A slender compression spring, 108 mm inside and 136 mm outside, works in a robot's weight balancer and must not buckle, so each of its ends needs a guide: 1,000 a year for 500 robots. At each end a steel shoulder 144 mm across faces the spring, and from it a round hub of 98.08 mm stands up 14 mm at one end and 22 mm at the other; the shoulders move between 649 and 318 mm apart, and a 35 mm rod slides through the middle. The spring presses with up to 4.9 kN, a second spring with an inside diameter of 146 mm surrounds it, and the can around them is closed to dust.

The coils should touch something softer than themselves when they bow, so I turn the guide from cast PA6 tube. A 105 mm sleeve leaves 1.5 mm all round inside the spring. Its 98 mm bore presses onto the hub and leaves the rod plenty of room.

Length is a compromise. Two guides of 148 mm take 296 of the 318 mm between the shoulders at full compression, so 22 mm remain and they never meet. The last 12 mm taper by 3 mm on the diameter, to lead the coils on as the spring closes.

A 4 mm flange, 140 mm across, lies under the spring's end, so the spring itself keeps the guide in place. The shoulder backs it fully: 4.9 kN on the ring under the coil is only about 1 MPa. The flange clears the surrounding spring by 3 mm. One shape serves both ends.

The model, in CadQuery:

```python
"""Spring guide."""

import cadquery as cq

SPRING_WIRE, SPRING_OUTSIDE = 14, 136  # Inner spring
GUIDE_L, GUIDE_BORE, GUIDE_FLANGE, GUIDE_FLANGE_T = 148, 98, 140, 4  # a sleeve in each end of the slender inner spring keeps it from buckling
GUIDE_D = SPRING_OUTSIDE - 2 * SPRING_WIRE - 3

piece = (
    cq.Workplane("XZ")
    .polyline([
        (GUIDE_BORE / 2, 0),
        (GUIDE_FLANGE / 2, 0),
        (GUIDE_FLANGE / 2, GUIDE_FLANGE_T),
        (GUIDE_D / 2, GUIDE_FLANGE_T),
        (GUIDE_D / 2, GUIDE_L - 12),
        ((GUIDE_D - 3) / 2, GUIDE_L),
        (GUIDE_BORE / 2, GUIDE_L),
    ])
    .close()
    .revolve(360, (0, 0, 0), (0, 1, 0))
)

# every square outside corner broken
result = (
    piece.edges("%CIRCLE")
    .filter(lambda e: abs(e.radius() - GUIDE_D / 2) > 0.01)
    .chamfer(0.5)
)
```
